A gear motor hangs crosswise under a robot base, open to stones and kerbs. Please design what shields it from below and in front; it carries no part of the motor.

Measure x from the motor's axis toward the end of the machine, y from the machine's midplane and z from the axis. The motor is 54 mm across from y = 12 to 119, and its 52 mm gearbox goes on to y = 178. A tray's end wall stands at x = −88.9 with its underside at z = −31.75. It has clearance holes for M5 screws, driven from inside the tray, at y = 62 and 122, z = −7. A wire hole at y = 168, z = −5, 17 mm over its grommet, stays free. The side rail's inner face is at y = 184, with an M5 thread at x = −54, z = −14.

Stay above z = −40 and behind x = 50. Leave the top open for the leads. It gets wet and scraped. We build 80 a year.

A trough does this: a floor under the motor, a raised front and two fixings. It is laser cut from 2.28 mm 5052-H32 and folded four times.

The floor's underside is at z = −34, just under the tray, which leaves 4.7 mm below the motor. The front stands at x = 38 and rises to z = 27. Its lower corner is cut off at 45° over 19 mm, so a stone meets a slope and not an edge.

The floor and front start at y = 10, 2 mm before the motor does. A start at y = 21 would leave the motor's inner 9 mm bare. The front ends level with the motor's top, because above a front that stopped at z = 13 the top 14 mm of the motor would show.

At the back a flange lies on the tray's wall. It runs from y = 33 to 156 and so stays clear of the grommet. The screws come from inside the tray, where nobody can hold a nut outside, so the flange has 6.4 mm holes for clinch nuts. A 26 mm wide tab folds up against the rail and takes the third screw, which keeps the trough's outer end from shaking. The sides are open, so water runs out.

The part in OpenSCAD (millimetres):

```openscad
// Motor guard right. A trough round the motor, screwed to the tray's end wall and by a tab to the rail.

$fn = 96;

WHEELBASE = 508;
AXLE_X = WHEELBASE / 2;
THIN = 2.28;
THIN_BEND = 2.5;
CLEAR_6 = 6.6;
RAIL = 63.5;
RAIL_IN = 184;
TRAY_X = 165.1;
TRAY_BOTTOM = -RAIL / 2;
CORNER_RELIEF = 2;
CLINCH_HOLE = 6.4;
GUARD_Y = [10, 177];
GUARD_NOSE = 38;
GUARD_TOP = 27;
GUARD_CHAMFER = 19;
GUARD_BACK = TRAY_X - AXLE_X;
GUARD_BOTTOM = TRAY_BOTTOM - THIN;
GUARD_FLANGE_Y = [33, 156];
GUARD_FLANGE_TOP = 7.5;
GUARD_FLANGE_R = 10;
GUARD_CORNER = 4;
GUARD_SCREW_Y = [62, 122];
GUARD_SCREW_Z = -7;  // driven from inside the tray
GUARD_TAB_X = -54;
GUARD_TAB_W = 26;
GUARD_TAB_TOP = -3;
GUARD_TAB_SCREW_Z = -14;

BEND_STEPS = 24;
eps = 0.1;

// Extrudes a (y, z) profile towards +x, starting at x.
module across_x(x, length) {
    translate([x, 0, 0]) rotate([90, 0, 90]) linear_extrude(length) children();
}

// Extrudes an (x, z) profile towards -y, starting at y.
module across_y(y, length) {
    translate([0, y, 0]) rotate([90, 0, 0]) linear_extrude(length) children();
}

function way(a, b) = (b - a) / norm(b - a);
function right(v) = [v[1], -v[0]];

// The arc round a right-hand bend at b, on the face that lies depth inside the line.
function bend(a, b, c, depth, outer) =
    let (before = way(a, b), after = way(b, c),
         centre = b + right(before + after) * outer / (1 + before * after),
         start = atan2(before[0], -before[1]),
         turn = acos(before * after))
    [for (k = [0 : BEND_STEPS])
        let (angle = start - turn * k / BEND_STEPS)
        centre + (outer - depth) * [cos(angle), sin(angle)]];

// One face of the sheet, from end to end.
function skin(line, depth, outer) =
    let (n = len(line))
    concat(
        [line[0] + depth * right(way(line[0], line[1]))],
        [for (i = [1 : n - 2]) each bend(line[i - 1], line[i], line[i + 1], depth, outer)],
        [line[n - 1] + depth * right(way(line[n - 2], line[n - 1]))]
    );

// A sheet whose outer face follows the line, bent to that inside radius.
module bent(line, thickness, radius) {
    left = skin(line, 0, radius + thickness);
    inner = skin(line, thickness, radius + thickness);
    polygon(concat(left, [for (i = [len(inner) - 1 : -1 : 0]) inner[i]]));
}

// A plate outline with rounded top corners, reaching down past the guard.
module round_top(span, top, radius) {
    hull() {
        for (u = [span[0] + radius, span[1] - radius])
            translate([u, top - radius]) circle(radius);
        translate([span[0], -RAIL]) square([span[1] - span[0], 1]);
    }
}

GUARD_SECTION = [
    [GUARD_NOSE, GUARD_TOP],
    [GUARD_NOSE, GUARD_BOTTOM + GUARD_CHAMFER],
    [GUARD_NOSE - GUARD_CHAMFER, GUARD_BOTTOM],
    [GUARD_BACK, GUARD_BOTTOM],
    [GUARD_BACK, GUARD_FLANGE_TOP]
];

module trough() {
    relief = THIN + THIN_BEND + CORNER_RELIEF;
    intersection() {
        across_y(GUARD_Y[1], GUARD_Y[1] - GUARD_Y[0])
            bent(GUARD_SECTION, THIN, THIN_BEND);
        union() {
            across_x(GUARD_BACK + relief, GUARD_NOSE - GUARD_BACK - relief + eps)
                round_top(GUARD_Y, GUARD_TOP, GUARD_CORNER);
            across_x(GUARD_BACK - eps, relief + 2 * eps)
                round_top(GUARD_FLANGE_Y, GUARD_FLANGE_TOP, GUARD_FLANGE_R);
        }
    }
}

module tab() {
    line = [[RAIL_IN, GUARD_TAB_TOP], [RAIL_IN, GUARD_BOTTOM], [GUARD_Y[1] - THIN, GUARD_BOTTOM]];
    side = [GUARD_TAB_X - GUARD_TAB_W / 2, GUARD_TAB_X + GUARD_TAB_W / 2];
    intersection() {
        across_x(side[0], GUARD_TAB_W)
            bent(line, THIN, THIN_BEND);
        across_y(RAIL_IN + eps, RAIL_IN - GUARD_Y[1] + THIN + 2 * eps)
            round_top(side, GUARD_TAB_TOP, GUARD_CORNER);
    }
}

difference() {
    union() {
        trough();
        tab();
    }
    across_x(GUARD_BACK - eps, THIN + 2 * eps)
        for (y = GUARD_SCREW_Y)
            translate([y, GUARD_SCREW_Z]) circle(d = CLINCH_HOLE);
    across_y(RAIL_IN + eps, THIN + 2 * eps)
        translate([GUARD_TAB_X, GUARD_TAB_SCREW_Z]) circle(d = CLEAR_6);
}
```
